- Plugs a heater into the jaw of a mug press, so that the user can change it by hand.
- Heater side: a 2 mm steel strip, held by an M4 screw that comes through it and enters this part by 5.1 mm.
- The strip stands 6 mm off the jaw. Hexagon spacers, 7 mm across flats, keep this distance at two more screws.
- Jaw side: a square bar 11 mm thick with a 5.6 mm through hole. An M4 thumb screw comes in at right angles, at the middle of the bar's thickness, and must hold the part against pulling out.
- Nothing may stand out behind the jaw.
- Thrust: up to 1,600 N a jaw, shared by two of these and two spacers, so 400 N each.
- Four per press: 8,000 a year. Warm and dry.

The thrust should go from strip to jaw through a shoulder, and the pin should only locate. So the head is a 7 mm hexagon 6 mm long, the same as the spacers, and all four bear together. Round the 5.6 mm hole it has about 18 mm² of seat: 400/18 = 22 MPa. The flats also take a spanner.

The pin is 5 mm in diameter, which leaves 0.6 mm for errors in pitch. At 9.5 mm it ends inside the 11 mm jaw, and its tip is chamfered to find the hole. A waist 4.6 mm long and 4.4 mm in diameter lies at the jaw's middle. The thumb screw's 4 mm tip drops into it and stops the peg from sliding out.

The M4 thread is 6.2 mm deep from the head. Its drill point ends 0.6 mm short of the waist, so the pin isn't cut through there. C45 hexagon bar is sawn, turned, tapped and zinc plated.

The part in CadQuery (millimetres):

```python
"""Peg."""

import math

import cadquery as cq

PITCH = {3: 0.5, 4: 0.7, 5: 0.8, 6: 1, 10: 1.5}
PEG_TAP = 6.2
JAW = 11
PEG_AF = 7
PEG_HEX = 6
PEG_D, PEG_L, WAIST_D, WAIST_L = 5, 9.5, 4.4, 4.6  # the thumb screw bears in the pin's waist


def blind(d, depth):
    """A tapped hole that goes down from z = 0: the thread, then the rest of the drilled hole."""
    core, drilled = (d - PITCH[d]) / 2, depth + 2 * PITCH[d]
    return (
        cq.Workplane("XZ")
        .polyline([(0, 0), (d / 2, 0), (d / 2, -depth), (core, -depth), (core, -drilled), (0, -drilled - 0.6 * core)])
        .close()
        .revolve(360, (0, 0, 0), (0, 1, 0))
    )


def make_ring(bore, outside, height):
    return cq.Workplane("XY").circle(outside / 2).circle(bore / 2).extrude(height)


pin = (
    cq.Workplane("XY")
    .circle(PEG_D / 2)
    .extrude(-(PEG_HEX + PEG_L))
    .faces("<Z")
    .edges()
    .chamfer(0.5)
)
peg = (
    cq.Workplane("XY")
    .polygon(6, PEG_AF / math.cos(math.pi / 6))
    .extrude(-PEG_HEX)
    .union(pin)
    .cut(make_ring(WAIST_D, PEG_AF, WAIST_L).translate((0, 0, -PEG_HEX - (JAW + WAIST_L) / 2)))
    .cut(blind(4, PEG_TAP))
)

result = peg
```
